Design the middle body of a sealed model servo, 1,500 a year. With z from the servo's floor and y from its centre toward the output, flush covers of 29.5 x 59.5 mm meet it at z 6.5 and 36, with recesses of 27.2 x 57.2 x 2.6 mm and M2 screws at x ±12.4, y ±27.4; it holds a 24.4 mm motor (y -14.85, face z 33.5, pilot 6.4 mm, pinion to z 39.3), a 13 mm potentiometer and a 15 x 5 mm bearing (y 15.25, tops z 30.1 and 36), a circuit board at z 10.6, an 8 mm pin seat (y -1.05, with a 9.5 mm flange from z 37.7 to 38.1, 600 N sideways) and a 2 mm pin (y -15.35, foot z 40.4). A drum of 14 mm bore, hollow from z 40 to 44.1, turns round that pin, and a 25.2 mm wheel above the seat at z 38.1 to 39.1. The motor takes two M2.5 screws at x ±8.5, the board two M2 at x ±9.9, y 5, and the retainer under the potentiometer two M2 at x 0, y 5.75 and 24.75 (face z 24.9); the potentiometer's 7 mm tongue reaches x -11.5. An O-ring lies in a groove 0.42 mm deep round each cover's recess, and the lead leaves the output end through a grommet in a notch 7 mm wide and 3 mm high, top z 6.08.

Everything hangs on one deck, so I mill the body from 6061-T6 from both ends; 1,500 a year don't justify a casting die, and the seats need machining anyway. The deck is 2.5 mm thick above the motor.

A lip 0.7 mm thick and 2.5 mm high enters each cover's recess, 0.1 mm short of its floor, so the seams close first. Round the pin seat stands a boss, 15.6 x 11 mm, which leaves at least 1.5 mm of wall below the hole's lead-in.

The 2 mm pin sits above the motor pinion, so an 11 mm post roofs the pinion's room and carries the pin. It clears the drum by 1.5 mm all round. I cut it back to pass the 25.2 mm wheel by 0.15 mm. That leaves about 0.5 mm beside the pin, so the hole is sized for bonding, and is blind so that the pin stands on its floor.

The part in CadQuery (millimetres):

```python
"""Middle case."""

import math
import cadquery as cq

BODY_W = 29.5
BODY_L = 59.5
EDGE_CHAMFER = 1.5
SEAM_Z, DECK_Z = 6.5, 36
LIP_INSET, LIP_T, LIP_H, LIP_CUT, LIP_R, LIP_CHAMFER = 1.2, 0.7, 2.5, 5.8, 3, 0.3
GROOVE_DEPTH = 0.42
LEAD_IN = 0.3
SCREW_INSET, HOLE_CHAMFER = 2.35, 0.15
M2, M2_CORE, M2_CLEAR, TAP_RUNOUT = 2, 1.6, 2.4, 1.2
LOW_CLEAR_DEPTH, LOW_THREAD_DEPTH = 10, 15.8  # for the bottom cover's screws
TOP_CLEAR_DEPTH, TOP_THREAD_DEPTH = 1.5, 5.7  # for the top cover's screws
CAVITY_R = 4.2
LEDGE_X, LEDGE_Y, LEDGE_R, LEDGE_BLEND, LEDGE_Z, LEDGE_THREAD = 9.9, 5, 3.1, 3.2, 10.6, 4.2  # board ledges
EXIT_W = 7
EXIT_H = 3
CENTRE_Y = -1.05
MOTOR_CENTRES, END_CENTRES, OUTPUT_CENTRES = 13.8, 14.3, 16.3
MOTOR_Y, END_Y, OUTPUT_Y = CENTRE_Y - MOTOR_CENTRES, CENTRE_Y - END_CENTRES, CENTRE_Y + OUTPUT_CENTRES
END_PIN_D = 2
END_PIN_L = 11.5
PIN_TOP_Z = 51.9
PIN_CHAMFER = 0.15
END_PIN_OVER = 0.005  # m6; the end pin is bonded in, since a press would stretch the post's thin side
REAM_STOCK, PILOT_STEP = 0.2, 0.6  # a reamed hole is drilled so much smaller, and so much deeper
PIN_PLAY = 0.025  # room for the bond round the end pin
SHIM_T = 0.2
POST_D, POST_GAP, BOSS_W, BOSS_L, BOSS_Z = 11, 0.15, 15.6, 11, 37.7  # the end pin's post and the centre pin's boss
PIN_SEAT_D = 8
FIRST_WHEEL_TIP = 25.2  # outside diameter
DRUM_Z = 40
DRUM_H = 6.1
DRUM_WEB = 2
SECOND_PINION_Z = DRUM_Z + DRUM_H - DRUM_WEB
LOWER_BEARING = (6, 8.4, 13.2, 15, 5)  # 696ZZ: bore, inner ring, outer ring, outside, width; rated 520 N static, it takes 500 N at stall with a 20 mm horn
SEAT_PRESS = 0.01
SHOULDER_BORE, SHOULDER_T = 11.4, 0.9  # under the lower bearing
MOTOR_FACE_Z = 33.5
MOTOR_BAY_D = 25
MOTOR_NOSE_W = 10
MOTOR_NOSE_Y = 3.8
PILOT_D = 6.4
PINION_ROOF_Z = 39.6
MOTOR_HOLES = 17
MOTOR_CLEAR = 2.7
MOTOR_CBORE_D = 5
MOTOR_CBORE_DEPTH = 1
POT_D = 13
POT_T = 4.5
POT_PLAY = 0.1
POT_TONGUE_W = 7
POT_TONGUE_L = 11.5
RETAINER_HOLES = 19
RETAINER_THREAD = 6
PAD_T = 1
PAD_SQUEEZE = 0.3
CORNERS = [(sx * (BODY_W / 2 - SCREW_INSET), sy * (BODY_L / 2 - SCREW_INSET)) for sy in (-1, 1) for sx in (-1, 1)]
LEDGES = [(-LEDGE_X, LEDGE_Y), (LEDGE_X, LEDGE_Y)]
MOTOR_SCREWS = [(-MOTOR_HOLES / 2, MOTOR_Y), (MOTOR_HOLES / 2, MOTOR_Y)]
RETAINER_SCREWS = [(0, OUTPUT_Y - RETAINER_HOLES / 2), (0, OUTPUT_Y + RETAINER_HOLES / 2)]
WALL = LIP_INSET + LIP_T
EXIT_Z = SEAM_Z - GROOVE_DEPTH - EXIT_H / 2
POST_Z = SECOND_PINION_Z - SHIM_T
END_PIN_Z = PIN_TOP_Z - END_PIN_L
END_BORE = END_PIN_D + END_PIN_OVER + PIN_PLAY
LOWER_BEARING_Z, LOWER_SEAT_D = DECK_Z - LOWER_BEARING[4], LOWER_BEARING[3] - SEAT_PRESS
POT_TOP_Z = LOWER_BEARING_Z - SHOULDER_T
POT_Z = POT_TOP_Z - POT_T
CEILING_Z = POT_Z - PAD_T + PAD_SQUEEZE


def level(z, x=0, y=0):
    return cq.Workplane("XY", origin=(x, y, z))


def octagon(width, length, cut, radius=0):
    """A rectangle with cut corners, rounded if a radius is given."""
    x, y = width / 2, length / 2
    points = [(x, cut - y), (x, y - cut), (x - cut, y), (cut - x, y),
              (-x, y - cut), (-x, cut - y), (cut - x, -y), (x - cut, -y)]
    outline = cq.Sketch().polygon([*points, points[0]])
    if radius:
        outline = outline.vertices().fillet(radius).reset()
    return outline


def lip_outline(grow=0, radius=None):
    """The outside of the lip, or a line at a distance from it."""
    inset = LIP_INSET - grow
    return octagon(BODY_W - 2 * inset, BODY_L - 2 * inset, LIP_CUT + grow * (2 - math.sqrt(2)), radius or LIP_R + grow)


def bay_outline():
    """The cavity above the board, where its two ledges stand in."""
    low, high = LEDGE_Y - LEDGE_R, LEDGE_Y + LEDGE_R
    left = cq.selectors.BoxSelector((-BODY_W / 2, low, -1), (-LEDGE_X, high, 1))
    right = cq.selectors.BoxSelector((LEDGE_X, low, -1), (BODY_W / 2, high, 1))
    return (
        lip_outline(-LIP_T, CAVITY_R)
        .push(LEDGES)
        .circle(LEDGE_R, mode="s")
        .reset()
        .vertices(left + right)
        .fillet(LEDGE_BLEND)
        .reset()
    )


def bore(*steps, lead_in=0):
    """The room of a stepped hole that runs along -z from its mouth; each step is (diameter, depth)."""
    mouth = steps[0][0] / 2
    points, start = [(0, 0), *([(mouth + lead_in, 0)] if lead_in else [])], lead_in
    for diameter, depth in steps:
        points += [(diameter / 2, -start), (diameter / 2, -depth)]
        start = depth
    return cq.Workplane("XZ").polyline([*points, (0, -start)]).close().revolve(360, (0, 0, 0), (0, 1, 0))


def from_below(room):
    return room.rotate((0, 0, 0), (1, 0, 0), 180)


def drill(body, room, points, z):
    for x, y in points:
        body = body.cut(room.translate((x, y, z)))
    return body


case = level(SEAM_Z).placeSketch(octagon(BODY_W, BODY_L, EDGE_CHAMFER)).extrude(DECK_Z - SEAM_Z)

# a lip at each end locates its cover
lip = (
    level(SEAM_Z - LIP_H)
    .placeSketch(lip_outline())
    .extrude(DECK_Z - SEAM_Z + 2 * LIP_H)
    .faces("<Z or >Z")
    .edges()
    .chamfer(LIP_CHAMFER)
)
case = case.union(lip)
case = case.cut(level(DECK_Z).placeSketch(lip_outline(-LIP_T)).extrude(LIP_H))

# on the deck: the end pin's post, and the boss for the centre pin's seat
# the post is cut back where the first wheel passes
post = (
    level(DECK_Z, y=END_Y)
    .circle(POST_D / 2)
    .extrude(POST_Z - DECK_Z)
    .cut(level(DECK_Z, y=CENTRE_Y).circle(FIRST_WHEEL_TIP / 2 + POST_GAP).extrude(POST_Z - DECK_Z))
)
boss = level(DECK_Z, y=CENTRE_Y).slot2D(BOSS_W, BOSS_L).extrude(BOSS_Z - DECK_Z)
case = case.union(post).union(boss)

# the cavity, in steps from below: board, wires, motor, potentiometer
case = case.cut(level(0).placeSketch(lip_outline(-LIP_T, CAVITY_R)).extrude(LEDGE_Z))
case = case.cut(level(0).placeSketch(bay_outline()).extrude(CEILING_Z))
motor_bay = (
    level(0, y=MOTOR_Y)
    .circle(MOTOR_BAY_D / 2)
    .extrude(MOTOR_FACE_Z)
    .union(
        level(0, y=(MOTOR_Y + MOTOR_NOSE_Y) / 2)
        .slot2D(MOTOR_NOSE_Y - MOTOR_Y, MOTOR_NOSE_W, 90)
        .extrude(MOTOR_FACE_Z)
    )
)
case = case.cut(motor_bay)
# the potentiometer's body and the tongue that keeps it from turning
pot = (
    level(0, y=OUTPUT_Y)
    .circle((POT_D + POT_PLAY) / 2)
    .extrude(POT_TOP_Z)
    .union(
        level(0, x=-POT_TONGUE_L / 2, y=OUTPUT_Y)
        .slot2D(POT_TONGUE_L + POT_PLAY, POT_TONGUE_W + POT_PLAY)
        .extrude(POT_TOP_Z)
    )
)
case = case.cut(pot)

# the motor's pilot bore, which goes on into the post as the pinion's room
room = PINION_ROOF_Z - MOTOR_FACE_Z
pilot = bore((PILOT_D, room - PILOT_STEP), (PILOT_D - REAM_STOCK, room), lead_in=LEAD_IN)
case = drill(case, from_below(pilot), [(0, MOTOR_Y)], MOTOR_FACE_Z)
motor_screw = bore((MOTOR_CBORE_D, MOTOR_CBORE_DEPTH), (MOTOR_CLEAR, DECK_Z - MOTOR_FACE_Z))
case = drill(case, motor_screw, MOTOR_SCREWS, DECK_Z)

# the end pin's blind hole, on whose floor it stands, and the seats of the centre pin's bush and the 696 bearing
case = drill(case, bore((END_BORE, POST_Z - END_PIN_Z), lead_in=PIN_CHAMFER), [(0, END_Y)], POST_Z)
case = drill(case, bore((PIN_SEAT_D, BOSS_Z - MOTOR_FACE_Z), lead_in=LEAD_IN), [(0, CENTRE_Y)], BOSS_Z)
bearing_seat = bore((LOWER_SEAT_D, LOWER_BEARING[4]), (SHOULDER_BORE, DECK_Z - POT_TOP_Z), lead_in=LEAD_IN)
case = drill(case, bearing_seat, [(0, OUTPUT_Y)], DECK_Z)

# M2 threads for the covers, the retainer and the board
top_thread = bore((M2_CLEAR, TOP_CLEAR_DEPTH), (M2, TOP_THREAD_DEPTH), (M2_CORE, TOP_THREAD_DEPTH + TAP_RUNOUT), lead_in=HOLE_CHAMFER)
case = drill(case, top_thread, CORNERS, DECK_Z)
low_thread = bore((M2_CLEAR, LOW_CLEAR_DEPTH), (M2, LOW_THREAD_DEPTH), (M2_CORE, LOW_THREAD_DEPTH + TAP_RUNOUT))
case = drill(case, from_below(low_thread), CORNERS, SEAM_Z)
retainer_thread = bore((M2_CLEAR, DECK_Z - CEILING_Z - RETAINER_THREAD), (M2, DECK_Z - CEILING_Z))
case = drill(case, retainer_thread, RETAINER_SCREWS, DECK_Z)
ledge_thread = bore((M2, LEDGE_THREAD), (M2_CORE, LEDGE_THREAD + TAP_RUNOUT))
case = drill(case, from_below(ledge_thread), LEDGES, LEDGE_Z)

# the lower lip is notched for the grommet; its foot stays, and backs the seal
notch = level(EXIT_Z, y=BODY_L / 2 - WALL).box(EXIT_W, WALL, EXIT_H, centered=(True, False, True))
case = case.cut(notch)

result = case
```
